- Unicorn horn for a toy's head, in a colour of its own.
- Datum: the flat top of the hair, 10.2 mm across, on the horn's axis.
- A hole runs down through hair and head, 6.2 mm across with a flat 2.8 mm from the axis. It ends at a flat ceiling inside the head, 5 mm below the datum.
- Hair and head are split through the axis, so the horn can be laid in sideways before they close.
- The toy may rise at most 13 mm above the datum.
- Pull test: 70 N upward and 70 N sideways, at the tip in the worst case. It must not come off or turn.
- 200,000 a year.

Since the head closes round the horn, shape can hold it and no glue carries the pull. A 6 mm peg runs down to a flange 10 mm across and 1.6 mm thick, under the ceiling. Upward, 70 N on about 40 mm² is 1.8 MPa. A flat on the peg stops it turning.

The horn takes all 13 mm that the toy's height allows, and every millimetre adds to the sideways moment. At the tip that is 70 × 13 = 910 N·mm. The 10 mm foot lands on the hair after 0.1 mm and works against the far side of the flange. Over roughly 9 mm that makes a couple of about 100 N. The peg's strength in this case is to be tested.

It is injection moulded in ABS, parted lengthwise, then sprayed. A pin from below leaves a hollow 2.8 mm wide at the mouth and 1.8 mm at its end, 8.5 mm above the datum, so the thick foot sinks less. About 3.8 mm of ABS still stands round the hollow there, fed through the thinner wall of the peg, so a slight sink may show through the paint. The gate is on the flange, out of sight.

CAD program (CadQuery, mm):

```python
"""Horn."""

import math

import cadquery as cq

HEIGHT = 80
LEAD = 0.3  # lead-in chamfers
PLAY = 0.1
MANE_TOP = 67
HORN = [(5, 0), (4.7, 3), (3.9, 6.4), (3, 9.6), (2.2, 11.8)]  # radius, height
HORN_PEG_D, HORN_KEY, HORN_CORE = 6, 2.7, (2.8, 1.8, 8.5)  # its hollow: diameter at the mouth and at the end, height above the foot
CROWN_Z, HORN_FLANGE_D, HORN_FLANGE_T = 62, 10, 1.6  # the flange lies under a flat seat in both shells
HORN_END = CROWN_Z - PLAY / 2 - HORN_FLANGE_T - MANE_TOP


def turned(profile):
    """A round body along z from its (radius, z) points."""
    points = [(0, profile[0][1]), *profile, (0, profile[-1][1])]
    return cq.Workplane("XZ").polyline(points).close().revolve(360, (0, 0), (0, 1))


def keyed(d, key, length, z):
    """A peg or its hole along z with a flat on its +x side."""
    y = math.sqrt((d / 2) ** 2 - key**2)
    return (
        cq.Workplane("XY", origin=(0, 0, z))
        .moveTo(key, -y)
        .lineTo(key, y)
        .threePointArc((-d / 2, 0), (key, -y))
        .close()
        .extrude(length)
    )


def horn_core():
    """The hollow, drawn on outward as the pin that forms it."""
    mouth, end, top = HORN_CORE
    return turned([(mouth / 2, HORN_END - 20), (mouth / 2, HORN_END), (end / 2, top)])


def corner_arc(outline, foot, radius):
    """Where the outline leaves its rounded foot corner, and the centre of the arc."""
    corner = outline.startPoint()
    low, high = 0.0, 0.1  # fractions of the outline's length
    for _ in range(50):
        at = (low + high) / 2
        tangent = outline.tangentAt(at)
        centre = outline.positionAt(at) + cq.Vector(-tangent.y, tangent.x) * radius
        if (centre - corner).dot(foot) < radius:
            low = at
        else:
            high = at
    return at, centre


tip, r, flange_r = HEIGHT - MANE_TOP, HORN_PEG_D / 2, HORN_FLANGE_D / 2
flange_top, lean = HORN_END + HORN_FLANGE_T, 0.06  # the flat faces lean a little, for draft

outline = cq.Edge.makeSpline(
    [cq.Vector(*p) for p in ((HORN[0][0], PLAY + lean), *HORN[1:], (0, tip))],
    tangents=[cq.Vector(-0.02, 1).normalized(), cq.Vector(-1, 0)],
    scale=False,
)
foot = cq.Vector(-lean, HORN[0][0] - HORN_KEY).normalized()  # square to the leaning foot
at, centre = corner_arc(outline, foot, LEAD)
outline = outline.trim(outline.paramAt(at), outline.paramAt(1.0))
arc_start, arc_end = centre - foot * LEAD, outline.startPoint()
arc_middle = centre + (arc_start + arc_end - centre * 2).normalized() * LEAD

side = (
    cq.Sketch()
    .edge(outline)
    .segment((0, tip), (0, PLAY))
    .segment((0, PLAY), (HORN_KEY, PLAY))
    .segment((HORN_KEY, PLAY), arc_start)  # the foot stands just clear of the mane
    .arc(arc_start, arc_middle, arc_end)
    .assemble()
)
horn = cq.Workplane("XZ").placeSketch(side).revolve(360, (0, 0), (0, 1))

flange = turned(
    [
        (r / 2, HORN_END),
        (flange_r, HORN_END + 2 * lean),
        (flange_r, flange_top - LEAD),
        (flange_r - LEAD, flange_top - lean),
        (HORN_KEY, flange_top),
    ]
)
peg = keyed(HORN_PEG_D, HORN_KEY, 2 * LEAD - flange_top, flange_top - LEAD)

result = flange.union(peg).union(horn).cut(horn_core())
```
